A short roller conveyor on a vehicle carries 300 kg of stacked trays. This is its left side. Datum: the floor, and the vehicle's mid-length (y 0).

- Eight rollers, tops at z 484, axes at z 459, from y -466 every 92.5 mm. Their fixed axles have M8 threads, 15 deep, in the ends. One roller may briefly carry all 300 kg. Just inside this plate, taut toothed belts link each roller to the next, all but the one at the open end. The rollers must lift out one by one, from that end.
- Three cross bars lie below, tops at z 288.6, with M6 screws from underneath 30 to each side of y -494, -142 and 135.
- An end bar at y 210 takes M6 screws at z 436 and 468.
- A 2 mm belt cover lies on top, held by M4 screws.
- Sensor brackets: pairs of M4, 20 apart, on the outer face about y -525 and 155, z 464.5.
- Wide trays pass over the belt cover's inner part, so its top must stay below z 484.
- The open end may reach y -545.
- 40 a year.

One flat plate can carry every interface if it is thick enough to be tapped in its edges. I take 15.88 mm 6061: the M6 threads from below and from the end, and the M4 threads on top, all sit in its middle. It is laser cut to outline, and the roller holes are drilled and counterbored on a mill, since they set the rollers parallel.

Each M8 head is sunk 8.5 deep, which leaves 7.4 mm under it. A 20 mm screw then reaches 12.6 into the axle. Half of 300 kg, 1,470 N, presses on that wall with 25 MPa even if the clamping slips. With closed holes and no shaft through the plate, a roller lifts out after its two screws, once the way above it is clear and the rollers nearer the open end are out. A middle one can't come out alone: a belt pulls on it from each side, and a 305 mm belt round two heads of 24 teeth at 5 mm, 92.5 mm apart, has no slack (120 + 2 x 92.5 = 305).

The top edge is at 480.5. With the 2 mm cover on it, 1.5 mm remains under a wide tray. The plate runs from y -545 to 210, where the end bar closes it.

The part in build123d (millimetres):

```python
"""Left conveyor side."""

import math
from build123d import *

SIDES = (-1, 1)
PITCH = {3: 0.5, 4: 0.7, 5: 0.8, 6: 1.0, 8: 1.25, 10: 1.5, 12: 1.75}  # ISO metric coarse
CAB_L = 1090
DECK_Z = 260
PLATE = 12.7
DECK_TOP = DECK_Z + PLATE
CONVEYOR_END = 210
CHEEK_T = 15.88
BAR_W = 101.6
BAR_TOP = DECK_TOP + CHEEK_T
ROLLER_TOP = 484
ROLLER_D = 50
ROLLER_PITCH = 92.5
ROLLER_Z = ROLLER_TOP - ROLLER_D / 2
ROLLER_Y = [-466 + k * ROLLER_PITCH for k in range(8)]
CHEEK_TOP = ROLLER_TOP - 3.5  # a wide tray clears the side plates and the belts' cover
ROLLER_HOLE, ROLLER_SEAT = 8.4, (14, 8.5)  # ISO 273 fine, and the counterbore for an M8 head
GEARMOTOR_ANGLE = 60
GEARMOTOR_Y = ROLLER_Y[-1] - ROLLER_PITCH * math.cos(math.radians(GEARMOTOR_ANGLE))
BAR_Y = (-CAB_L / 2 + BAR_W / 2, ROLLER_Y[3] + ROLLER_PITCH / 2, GEARMOTOR_Y)
BAR_SCREW_Y = 30
STOP_BAR_SCREWS = (436, 468)
STOP_BAR_THREAD = 14
BELT_COVER_SCREWS = [(CHEEK_T / 2, y) for y in (-385, -195, -5, 185)]
CHEEK_HOLE, CHEEK_HOLE_AT, CHEEK_THREADS = 10, (-519, 435), {4: 8, 6: 18}
EYE_Y = (-525, 155)
EYE_SCREWS = [(d, -16) for d in (-10, 10)]
CUT = Mode.SUBTRACT


def block(xs, ys, zs, mode=Mode.ADD):
    with Locations((min(xs), min(ys), min(zs))):
        Box(*(abs(b - a) for a, b in (xs, ys, zs)), align=Align.MIN, mode=mode)


def rounds(diameter, start, end, points=((0, 0),), plane=Plane.XY, mode=Mode.ADD):
    with Locations(*[plane.location * Pos(u, v, (start + end) / 2) for u, v in points]):
        Cylinder(diameter / 2, abs(end - start), mode=mode)


def holes(diameter, start, end, points=((0, 0),), plane=Plane.XY):
    rounds(diameter, start, end, points, plane, CUT)


def tapped(size, start, end, points=((0, 0),), plane=Plane.XY):
    """Blind threads from start to end; their core holes go two pitches further."""
    holes(size, start, end, points, plane)
    holes(round(size - PITCH[size] + 0.01, 1), start, end + math.copysign(2 * PITCH[size], end - start), points, plane)


ALONG_X = Plane.YZ  # sketches in (y, z)
ALONG_Y = Plane.XZ  # sketches in (x, z); its normal is -y
CHEEK_FACE_SCREWS = [(y + d, CHEEK_TOP + z) for y in EYE_Y for d, z in EYE_SCREWS]
CHEEK_EDGE_SCREWS = [(CHEEK_T / 2, y + d * BAR_SCREW_Y) for y in BAR_Y for d in SIDES]
ROLLER_AXES = [(y, ROLLER_Z) for y in ROLLER_Y]


def cheek():
    """The left side plate, with its outer face on x = 0. The rollers' axles are screwed to both plates, and keep them upright and apart."""
    block((0, CHEEK_T), (-CAB_L / 2, CONVEYOR_END), (BAR_TOP, CHEEK_TOP))
    holes(ROLLER_HOLE, 0, CHEEK_T, ROLLER_AXES, ALONG_X)
    holes(ROLLER_SEAT[0], 0, ROLLER_SEAT[1], ROLLER_AXES, ALONG_X)
    holes(CHEEK_HOLE, 0, CHEEK_T, [CHEEK_HOLE_AT], ALONG_X)
    tapped(4, 0, CHEEK_THREADS[4], CHEEK_FACE_SCREWS, ALONG_X)
    tapped(6, BAR_TOP, BAR_TOP + CHEEK_THREADS[6], CHEEK_EDGE_SCREWS)
    tapped(6, -CONVEYOR_END, STOP_BAR_THREAD - CONVEYOR_END, [(CHEEK_T / 2, z) for z in STOP_BAR_SCREWS], ALONG_Y)


with BuildPart() as part:
    cheek()
    tapped(4, CHEEK_TOP, CHEEK_TOP - CHEEK_THREADS[4], BELT_COVER_SCREWS)

result = part.part
```
